On the sloping front of a desktop dispensing robot, four push buttons and an emergency stop need a clean background that can be wiped; it lies in a recess 369.4 mm long, 42.6 mm high and 1 mm deep, closed by a cheek at each end. From the middle of the recess, the buttons' M16 bodies pass through on its centre line at 0, 33, 66 and 99 mm to the right and the stop's M22 body at 143 mm; their collars are 19 and 29 mm across, and their nuts tighten behind the front. Glue drips on it, hands press it all day, and 300 are needed a year.

The recess leaves little to choose but the material and the play. I take 1 mm aluminium 5052 sheet, so that the face lies flush and no edge stands up to collect glue, and anodise it so that it can be wiped without wearing off a paint. Laser cutting gives outline and holes in one pass and needs no tool.

The plate is 369 x 42 mm, which leaves 0.2 mm at each end and 0.3 mm above and below. Its corners have a 1 mm radius. The holes are 16.2 and 22.3 mm, so the threaded bodies drop through and the 19 and 29 mm collars cover the rims. The five nuts clamp only the right half. Left of the middle button nothing holds it, so the whole back is glued down.

ISO 13850 wants a yellow background behind the red emergency stop, and plain aluminium all over would give it none. So the plate has a yellow disc 40 mm across round the 22.3 mm hole, which leaves 1 mm to the plate's edges above and below. It shows 5.5 mm wide round the stop's collar, and from straight in front 4 mm wide round its 32 mm head. It is printed into the anodised layer before that is sealed, so that it adds no edge and wiping doesn't wear it off.

The model, in build123d:

```python
"""Fascia. The self-adhesive plate under the buttons."""

import math
from collections import namedtuple
from build123d import *

BASE_HALF = 191
SIDE_WALL = 6
INNER = BASE_HALF - SIDE_WALL
BUTTON_X = (0, 33, 66, 99)
STOP_X = 143
FASCIA_H, FASCIA_T, BUTTON_HOLE, STOP_HOLE = 42, 1, 16.2, 22.3
UP = (0, 0, 1)
DOWN = (0, 0, -1)
RIGHT = (1, 0, 0)
AFT = (0, 1, 0)
ADD, CUT = Mode.ADD, Mode.SUBTRACT
POINT = math.tan(math.radians(31))  # of a 118 degree drill
Holes = namedtuple("Holes", "kind points way d depth through mouth sunk pitch plain", defaults=(False, 0, 0, 0, 0))


def pm(size):
    return (-size, size)


def grid(xs, ys, zs):
    many = lambda v: v if isinstance(v, (tuple, list)) else [v]
    return [(x, y, z) for x in many(xs) for y in many(ys) for z in many(zs)]


def drilled(points, way, d, depth, through=True):
    return Holes("drill", points, way, d, depth, through)


def pilot(holes):
    """The first drill of these holes: its diameter, and how deep that diameter goes."""
    if holes.kind == "tap":
        return round(holes.d - holes.pitch + 0.01, 1), holes.depth + (0 if holes.through else 1.6 * holes.pitch)
    if holes.kind == "ream":
        return round(holes.d - 0.2, 1), holes.depth + (0 if holes.through else 0.52)
    return holes.d, holes.depth


def drill(table):
    """Cuts a piece's table of holes."""
    for holes in table.values():
        r, (first, deep) = holes.d / 2, pilot(holes)
        mouth = [(r, 0)]
        if holes.mouth:
            mouth = [(holes.mouth / 2, 0), *([(holes.mouth / 2, holes.sunk), (r, holes.sunk)] if holes.sunk else [(r, holes.mouth / 2 - r)])]
        if holes.through or holes.kind in ("flat", "bore"):
            end = [(first / 2, holes.depth - holes.plain), (first / 2, holes.depth)] * bool(holes.plain) + [(0, holes.depth)]
        else:
            end = [(first / 2, holes.depth), (first / 2, deep)] * (deep > holes.depth) + [(0, deep + first / 2 * POINT)]
        with BuildSketch(Plane.XZ) as half:
            Polygon((0, 0), *mouth, (r, holes.depth - holes.plain), *end, align=None)
        tool = revolve(half.sketch, Axis.Z, mode=Mode.PRIVATE)
        with Locations(*[Plane(point, z_dir=holes.way) for point in holes.points]):
            add(tool, mode=CUT)


def outline(*corners):
    """A flat face from corners (u, v), rounded where a radius follows."""
    area = sum(a[0] * b[1] - a[1] * b[0] for a, b in zip(corners, corners[1:] + corners[:1]))
    with BuildSketch() as face:
        Polygon(*[c[:2] for c in corners[::1 if area > 0 else -1]], align=None)
        for u, v, r in (c for c in corners if len(c) == 3):
            fillet(face.vertices().sort_by_distance((u, v, 0))[0], r)
    return face.sketch


def oblong(u, v, r=0):
    return outline(*[(a, b, r) if r else (a, b) for a, b in ((u[0], v[0]), (u[1], v[0]), (u[1], v[1]), (u[0], v[1]))])


def prism(face, axis, limits, mode=ADD):
    """Extrudes a face drawn in (y, z), (x, z) or (x, y) along X, Y or Z."""
    plane, way = {"X": (Plane.YZ, RIGHT), "Y": (Plane.XZ, AFT), "Z": (Plane.XY, UP)}[axis]
    extrude(Pos(Vector(way) * limits[0]) * (plane * face), limits[1] - limits[0], dir=way, mode=mode)


FASCIA_HOLES = {"button": drilled(grid(BUTTON_X, 0, 0), DOWN, BUTTON_HOLE, FASCIA_T), "stop": drilled(grid(STOP_X, 0, 0), DOWN, STOP_HOLE, FASCIA_T)}

# A yellow disc, 40 across, is printed round the stop's hole into the anodised layer, before that is sealed
with BuildPart() as fascia:
    prism(oblong(pm(INNER - 0.5), pm(FASCIA_H / 2), 1), "Z", (-FASCIA_T, 0))
    drill(FASCIA_HOLES)

result = fascia.part
```
